- Fastens the steam hose to a garment steamer's base. The user frees it by hand to take the hose off.
- Datum: hose axis, z 0 at the underside of the top panel, in mm.
- Panel: 2.2 thick, round hole 36.8, with two opposite slots 9 wide and 42 across. Stops under it allow a quarter turn; small pegs beside them, inner edge at radius 20.4, reach down to z -4.
- Hose end: two stacked flanges, 31.2 across, top at z 20.6. Above them the hose's cuff is 28.8 across. They must be held down.
- Worst load: the full machine lifted by its hose, 50 N.
- Warm, with some steam; visible and glossy.
- 200,000 pieces a year.

A quarter-turn bayonet is quick and needs no thread in the panel. Two lugs, 8 mm wide and 2.6 mm thick, drop through the slots and turn under the panel with 0.8 mm of clearance. They reach to radius 20.7, which is 0.3 mm past the pegs, so they spring by and stay put.

Pulled straight up with 50 N, each lug takes 25 N about 1.4 mm out from the wall. That bends it with 25 x 1.4 / 9 = 4 MPa, which is little for PP. A sideways pull loads one lug more and is to be tested.

At the top an inward lip, 2.5 mm thick with a 29.4 mm opening, rests on the flanges by 0.9 mm and clears the cuff. The sleeve between has a wall of about 2 mm.

It is injection moulded in gloss black and parted under the lugs, so the visible part has no seam along it.

The part in OpenSCAD (millimetres):

```openscad
// Hose nut. Here z 0 is the underside of the lugs, 3.4 below the underside of the panel; OUTLET_Z and NUT_Z are heights in the whole machine.

$fn = 96;

THIN = 2.2;
OUTLET_Z = 279;
NUT_Z = 259.4;
LUG_T = 2.6;

NUT_LIP = OUTLET_Z + 2 * THIN - NUT_Z;

eps = 0.01;

function lean(depth, degrees = 1) = abs(depth) * tan(degrees);

// An outline of [radius, z] revolved about z.
module turned(points) {
    rotate_extrude() polygon(points);
}

module nut() {
    turned([
        [0, 0],
        [18.2, 0],
        [17.8, NUT_LIP + 1.7],
        [17, NUT_LIP + 2.5],
        [0, NUT_LIP + 2.5]
    ]);
}

// lugs, 0.8 clear under the panel
module lugs() {
    linear_extrude(LUG_T)
        intersection() {
            square([44, 8], center = true);
            circle(d = 41.4);
        }
}

module bore() {
    turned([
        [0, -eps],
        [32.4 / 2, -eps],
        [32.4 / 2, 0],
        [32.4 / 2 - lean(NUT_LIP, 0.8), NUT_LIP],
        [29.4 / 2, NUT_LIP],
        [29.4 / 2, NUT_LIP + 3],
        [0, NUT_LIP + 3]
    ]);
}

difference() {
    union() {
        nut();
        lugs();
    }
    bore();
}
```
